A toy robot finds hands and walls by reflected infrared. Its receiver must not see its own emitters directly, nor their light running along behind the face window.

- Datum: head centre; x left, y back, z up; positions are (x, z).
- Board: front face at y = -22.6, 55 x 37 mm.
- On it: four emitters at (9.9, -14.5), (19, -14.5) and their mirror places, each within 4.6 mm; a receiver at (0, -9), within 8.5 mm; eye lamps at (15, 2) and (-15, 2); a switch at (0, 14), its body 3.5 mm high and the top of its knob 5 mm above the board.
- Window: inner radius 53.6 mm about y = 17.
- Two eye lenses, about 14 x 19.5 mm, sit in its openings. Their flanges, about 16.6 x 22 mm, lie against its inside. Their backs are at radius 52.45, and they need support.
- The window has two bosses, 4.6 mm thick, to the board at (20, 14.4) and (-20, 14.4). Screws there pull board and window together.
- A 3 mm button stem passes at (0, 14) and needs guiding.
- 100,000 a year.

Light leaks through any gap, so the walls have to run the whole way from board to window. I use one plate, 1.3 mm thick, at y = -28, with tubes on both sides.

Behind the plate, tubes 5.4 mm long stand on the board around the receiver and each emitter. In front, the receiver's tube goes on to the window, and one oval cowl covers each pair of emitters. They end 0.02 mm from the window, practically touching. Walls are about 1.1 mm thick.

The eyes get wider oval tubes. They end 0.05 mm behind the lenses and hold them in place, and each lamp shines through a 6 mm hole. A 3.2 mm hole guides the button's stem.

Two sleeves fit over the window's bosses. They place the baffle, and board and window trap it, so it needs no screws of its own.

ABS coloured with carbon black stops the infrared; some black dyes let it through. All tubes lie along y with 0.5 to 1 degree of draft, so a plain two-part injection mould makes them.

The model, in build123d:

```python
"""Light baffle. Walls the receiver off from the emitters, all the way from board to visor. It also holds the lenses and guides the button"""

import math
from build123d import *

THIN = 1.3  # inner pieces
DRAFT = 1.0
PLAY = 0.1  # a side, in running fits
BOSS_D = 4.4
FACE_Y, VISOR_R, VISOR_T = 17, 55, 1.4  # centre and radius of the visor's sphere
EYE_LAMP = (15, 2)
EMITTERS = [(x, -14.5) for x in (-19, -9.9, 9.9, 19)]
RECEIVER, RECEIVER_BORE, EMITTER_BORE, COWL_W, TUBE_WALL = (0, -9), 8.7, 4.8, 6.4, 1.1
BUTTON_Z = 14
BOARD_Y = -21.4
BOARD_T = 1.2
BOARD_SCREWS = [(-20, 14.4), (20, 14.4)]
BAFFLE_Y, BAFFLE_LOW = -28, 19  # its rear face and its lower edge
CUT, KEEP = Mode.SUBTRACT, Mode.INTERSECT
UPRIGHT = (Align.CENTER, Align.CENTER, Align.MIN)


def slope(angle):
    return math.tan(math.radians(angle))


BOARD_FRONT = BOARD_Y - BOARD_T


def front(y):
    """Sketch plane for (x, z); lengths count forward, along -y."""
    return Plane.XZ.offset(-y)


def polygon(points, corner=0):
    area = sum(a[0] * b[1] - a[1] * b[0] for a, b in zip(points, points[1:] + points[:1]))
    with BuildSketch() as sketch:
        Polygon(*(points if area > 0 else points[::-1]), align=None)
        if corner:
            fillet(sketch.vertices(), corner)
    return sketch.sketch


def oblong(u0, u1, v0, v1, corner=0):
    return polygon([(u0, v0), (u1, v0), (u1, v1), (u0, v1)], corner)


def oval(length, width, at=(0, 0), turn=0):
    with BuildSketch() as sketch:
        with Locations(at):
            SlotOverall(length, width, rotation=turn)
    return sketch.sketch


def pad(plane, sketch, length, draft=0, mode=Mode.ADD):
    """Extrudes a sketch from a plane, either way; draft narrows it as it goes."""
    extrude(plane * sketch, amount=abs(length), dir=plane.z_dir * math.copysign(1, length), taper=draft, mode=mode)


def peg(plane, at, d, length, draft=DRAFT, mode=Mode.ADD):
    """A boss, pin or cored hole that starts on a plane at diameter d."""
    with Locations(Plane(plane.from_local_coords(at), plane.x_dir, plane.z_dir * math.copysign(1, length))):
        if draft:
            Cone(d / 2, d / 2 - abs(length) * slope(draft), abs(length), align=UPRIGHT, mode=mode)
        else:
            Cylinder(d / 2, abs(length), align=UPRIGHT, mode=mode)


def hole(plane, at, d, length, lead_in=0):
    """A straight pin hole, with a lead-in at its mouth."""
    peg(plane, at, d, length, 0, CUT)
    if lead_in:
        peg(plane, at, d + 2 * lead_in, math.copysign(1.5 * lead_in, length), 45, CUT)


def face_ball(radius):
    with BuildPart() as ball:
        with Locations((0, FACE_Y, 0)):
            Sphere(radius, rotation=(0, 0, 90))
    return ball.part


face, reach, long = BAFFLE_Y - THIN, BAFFLE_Y - BOARD_FRONT, 9
(outer, low), (inner, _) = EMITTERS[-1], EMITTERS[-2]
cowl = lambda way, width: oval(outer - inner + width, width, (way * (outer + inner) / 2, low))
with BuildPart() as eye_tubes:
    for way in (-1, 1):
        pad(front(face), oval(21.6, 15.8, (way * EYE_LAMP[0], EYE_LAMP[1]), 90), long, DRAFT)
        pad(front(face - long), oval(19.2, 13.4, (way * EYE_LAMP[0], EYE_LAMP[1]), 90), -long, DRAFT, CUT)
    add(face_ball(VISOR_R - VISOR_T - 1.1 - PLAY), mode=KEEP)
with BuildPart() as baffle:
    pad(front(BAFFLE_Y), oblong(-23.6, 23.6, -BAFFLE_LOW, 18, 3.6), THIN)
    add(eye_tubes.part)
    for way in (-1, 1):  # a cowl over each pair of emitters
        pad(front(face), cowl(way, COWL_W + 2 * TUBE_WALL), long, 0.5)
        pad(front(face - long), cowl(way, COWL_W), -long, 0.5, CUT)
    peg(front(face), RECEIVER, RECEIVER_BORE + 2 * TUBE_WALL + 0.2, long, 0.5)
    peg(front(face - long), RECEIVER, RECEIVER_BORE + 0.1, -long - THIN / 2, 0.5, CUT)
    tubes = [(RECEIVER, RECEIVER_BORE), *[(at, EMITTER_BORE) for at in EMITTERS], *[(at, BOSS_D + 0.4) for at in BOARD_SCREWS]]
    for at, d in tubes:  # these stand on the board; two are sleeves for the visor's bosses
        peg(front(BAFFLE_Y), at, d + 2 * TUBE_WALL - 0.1, reach, 0.5)
        peg(front(BOARD_FRONT), at, d, THIN - reach, 0.5, CUT)
    for way in (-1, 1):
        hole(front(BAFFLE_Y), (way * EYE_LAMP[0], EYE_LAMP[1]), 6, THIN)
    hole(front(BAFFLE_Y), (0, BUTTON_Z), 3.2, THIN)
    add(face_ball(VISOR_R - VISOR_T - PLAY / 5), mode=KEEP)

result = baffle.part
```
